Please design the two sides, top and three upper front edges of a home safe. Datum is the bottom front middle: x right, y back, z up, in mm.

The finished box is 350 wide and 250 high; a back plate lies on your rear edges at y = 248.5. The floor piece brings the bottom front edge, 21 high, and two flanges, 347 across, that lie inside your sides.

The door is 304 x 204 x 3, centred, with its face at y = 12 and a gap of 2 all round. It turns 100 degrees about a vertical axis at x = 135.6, y = 26. Its two 18 mm bolts, at y = 33, z = 107 and 167, reach x = -160 locked and -139.5 drawn in. A pull on the door puts 82 N on each. A hinge boss, 18 across and 20 long, hangs under the top on the axis.

Dry rooms. Our brake can't fold inside a closed corner. 50,000 a year.

The piece must close three sides, frame the door and hold its bolts. I fold it from one blank of 1.5 mm DC01, so the front has no seam but its mitres. It is powder-coated after welding.

Each front edge is 21 wide. On the bolt side it turns in to y = 15, then runs 12 across as a stop, which laps the door by 10. A last return of 8 ends at y = 23, 1 short of the bolts, so they pull along the sheet and not on a flat lip. The bolts lap it by 18 and clear it by 2.5.

The hinge-side lip ends at y = 12, because the door's edge swings out to x = 157, past the opening's side at 154. The top edge returns 19 and has a round notch that props the boss's free end.

The front edges are folded first and the walls last. The top corners are slit back to y = 24, where the punch can't reach, and welded.

CAD program (CadQuery, mm):

```python
"""Shell."""

import cadquery as cq

WIDTH, HEIGHT, DEPTH = 350, 250, 250
MIDDLE = HEIGHT / 2
BORDER, RECESS = 21, 12
SHEET, SHEET_R = 1.5, 1.5
EDGE_R = SHEET + SHEET_R
WALL_END = DEPTH - SHEET  # the back lies on the rear edges of shell and floor
SEAM = 0.15  # each edge stands back from a mitre, which is welded and ground
RELIEF_END, RELIEF_BACK = 24, 2.1  # the top corners are slit along the frame, which closes beyond the punch's end, and are welded and ground with the mitres
DOOR_T = 3
DOOR_BACK = RECESS + DOOR_T
HINGE_X, HINGE_Y = 135.6, 26
STOP_W, STOP_D, SILL_D = 12, 8, 19
BOSS_NOTCH = 18.1
FRAME = [(0, 0), (BORDER, 0)]
SILL = FRAME + [(BORDER, SILL_D)]
HINGE_JAMB = FRAME + [(BORDER, RECESS)]
LOCK_JAMB = FRAME + [(BORDER, DOOR_BACK), (BORDER + STOP_W, DOOR_BACK), (BORDER + STOP_W, DOOR_BACK + STOP_D)]


def frame_block(length, corners):
    """A block with the face of a frame edge; the third fold, at the door stop, is hollow."""
    block = (
        cq.Workplane("XY", origin=(0, 0, -length / 2))
        .polyline(corners + [(0, corners[-1][1])])
        .close()
        .extrude(length)
    )
    for (x, y), radius in zip(corners[:-1], [EDGE_R, EDGE_R, SHEET_R, EDGE_R]):
        block = block.edges(cq.selectors.NearestToPointSelector((x, y, 0))).fillet(radius)
    return block


def frame_edge(length, corners):
    """One mitred edge of the door frame, along z."""
    half = length / 2 - SEAM
    mitres = (
        cq.Workplane("XZ")
        .polyline([(-1, -half - 1), (half, 0), (-1, half + 1)])
        .close()
        .extrude(2 * SILL_D, both=True)
    )
    skin = (
        frame_block(2 * (half - EDGE_R), corners)
        .intersect(mitres)
        .faces()
        .filter(lambda face: abs(face.normalAt().z) < 1e-6)
        .faces("not (<X or >Y)")
    )
    strips = [face.thicken(-SHEET) for face in skin.vals()]
    return cq.Workplane(obj=strips[0].fuse(*strips[1:]).clean())


WALL_X = (WIDTH - SHEET) / 2
WALL_FOOT = EDGE_R + SEAM


def rounded_block(width, top, radius):
    """A block from the wall's foot up, with rounded top corners."""
    return (
        cq.Workplane("XZ", origin=(0, WALL_END, 0))
        .center(0, (WALL_FOOT + top) / 2)
        .rect(width, top - WALL_FOOT)
        .extrude(WALL_END - RELIEF_END)
        .edges("|Y and >Z")
        .fillet(radius)
    )


shell = rounded_block(WIDTH, HEIGHT, EDGE_R).cut(
    rounded_block(WIDTH - 2 * SHEET, HEIGHT - SHEET, SHEET_R)
)

# top and sides between the corner slits
top = (
    cq.Workplane("XZ", origin=(0, RELIEF_END, 0))
    .center(0, HEIGHT - SHEET / 2)
    .rect(WIDTH - 2 * RELIEF_BACK, SHEET)
    .extrude(RELIEF_END - EDGE_R)
)
side_z = (WALL_FOOT + HEIGHT - RELIEF_BACK) / 2
sides = (
    cq.Workplane("XZ", origin=(0, RELIEF_END, 0))
    .pushPoints([(-WALL_X, side_z), (WALL_X, side_z)])
    .rect(SHEET, HEIGHT - RELIEF_BACK - WALL_FOOT)
    .extrude(RELIEF_END - EDGE_R)
)
shell = shell.union(top).union(sides)

# door frame
lock_jamb = frame_edge(HEIGHT, LOCK_JAMB).translate((-WIDTH / 2, 0, MIDDLE))
hinge_jamb = (
    frame_edge(HEIGHT, HINGE_JAMB)
    .rotate((0, 0, 0), (0, 1, 0), 180)
    .translate((WIDTH / 2, 0, MIDDLE))
)
sill = (
    frame_edge(WIDTH, SILL)
    .rotate((0, 0, 0), (0, 1, 0), 90)
    .translate((0, 0, HEIGHT))
)
shell = shell.union(lock_jamb).union(hinge_jamb).union(sill)

# notch for the hinge boss
notch = (
    cq.Workplane("XY", origin=(HINGE_X, HINGE_Y, HEIGHT - BORDER - BORDER / 2))
    .circle(BOSS_NOTCH / 2)
    .extrude(BORDER)
)
result = shell.cut(notch)
```
